- Ties a quadcopter's thin formed cover to its frame at one screw. The cover must come off for service, and nothing may show on its outer skin except the screw's 7 mm opening.
- Datum: the screw's axis on the frame's face; x outward, z away from the frame.
- Cover: its inner face lies at x = 5.06 mm at the frame and leans inward to x = 1.06 at z = 13. The leaning part ends at z = 16.
- Frame: 1.5 mm sheet with a 3.8 mm hole on the axis, an M3 thread behind it, and two 2.3 mm holes 4.8 mm either side along the cover's edge.
- Screw: M3 x 10 cap head, 5.5 across and 3 high, driven from outside along the axis.
- Load about 5 N in a hard landing; outdoors.
- Sixteen in each aircraft, 960 a year.

This is a small wedge between a flat frame and a leaning skin. I print it in PA12 powder, where hundreds nest in one build and the angled face costs nothing.

The outer face follows the skin with a 0.03 mm gap and is glued to it. The block is 12 mm long and 13 high, 12 deep at the foot and 6 at the top, so most of the leaning skin's height can be bonded.

Two tapered pegs, 2 mm across and 1.3 long, drop into the frame's holes. With the screw in, they stop the boss turning, so the frame itself is the gluing jig. They are shorter than the sheet is thick and can't foul what lies behind.

The screw bears on a 3 mm floor. Above it, the skin leans in over the head, so a round well would break through the bonded face raggedly. I make it a 6.4 mm slot that runs out through that face, with a bonded strip left on each side.

The part in build123d (millimetres):

```python
"""Cover boss."""

import math
from build123d import *

M3_CLEAR = 3.4
HEAD_WELL = 6.4
RIM = [(44.5, 399), (110, 14), (100, -72), (74.5, -252), (70.5, -296)]  # right edge of the body, nose to tail
RIM_INSET = 6.3  # screws and standoffs from the body's edge
Y_COVER_SCREWS = [392, 280, 39, -40]
COVER_WALL = 1.2
SKIRT_H = 16
SKIRT_LEAN = 5
COVER_BOSS_L, COVER_BOSS_H, COVER_BOSS_DEPTH, COVER_BOSS_FLOOR = 12, 13, 12, 3
PEG_D = 2
PEG_L = 1.3
BOSS_PEGS = 9.6
ABOVE = (Align.CENTER, Align.CENTER, Align.MIN)
BELOW = (Align.CENTER, Align.CENTER, Align.MAX)


def rim_x(y):
    """Half the body's width at y."""
    (x0, y0), (x1, y1) = next((pair for pair in zip(RIM, RIM[1:]) if y >= pair[1][1]), RIM[-2:])
    return x0 + (x1 - x0) * (y - y0) / (y1 - y0)


def rim_angle(y):
    """How far the right edge's outward normal is turned from +x at y."""
    return math.degrees(math.atan((rim_x(y - 0.5) - rim_x(y + 0.5))))


def grid(centre, spacing):
    return sorted({(centre[0] + i * spacing[0] / 2, centre[1] + j * spacing[1] / 2) for i in (-1, 1) for j in (-1, 1)})


def outline(points, radius=0):
    """The face within points, its corners rounded."""
    turning = sum(a[0] * b[1] - b[0] * a[1] for a, b in zip(points, [*points[1:], points[0]]))
    face = Face(Wire.make_polygon(points if turning > 0 else points[::-1]))
    return face.fillet_2d(radius, face.vertices()) if radius else face


def skirt_x(y, z, wall=0):
    """The skirt's face at height z, measured outward from the rim at y."""
    lean = SKIRT_LEAN / SKIRT_H
    return -(z * lean + wall * math.hypot(1, lean)) * math.cos(math.radians(rim_angle(y)))


y = Y_COVER_SCREWS[1]
low, high = (RIM_INSET + skirt_x(y, z, COVER_WALL) - 0.03 for z in (0, COVER_BOSS_H))
with BuildPart() as boss:
    with BuildSketch(Plane.XZ):
        add(outline([(low, 0), (high, COVER_BOSS_H), (low - COVER_BOSS_DEPTH + 2, COVER_BOSS_H), (low - COVER_BOSS_DEPTH, 0)]))
    extrude(amount=COVER_BOSS_L / 2, both=True)
    Cylinder(M3_CLEAR / 2, COVER_BOSS_H, align=ABOVE, mode=Mode.SUBTRACT)
    with BuildSketch(Plane.XY.offset(COVER_BOSS_FLOOR)):
        with Locations((4, 0)):
            SlotCenterToCenter(8, HEAD_WELL)
    extrude(amount=COVER_BOSS_H, mode=Mode.SUBTRACT)
    with Locations(*grid((0, 0), (0, BOSS_PEGS))):
        Cone(PEG_D / 2 - 0.2, PEG_D / 2, PEG_L, align=BELOW)

result = boss.part
```
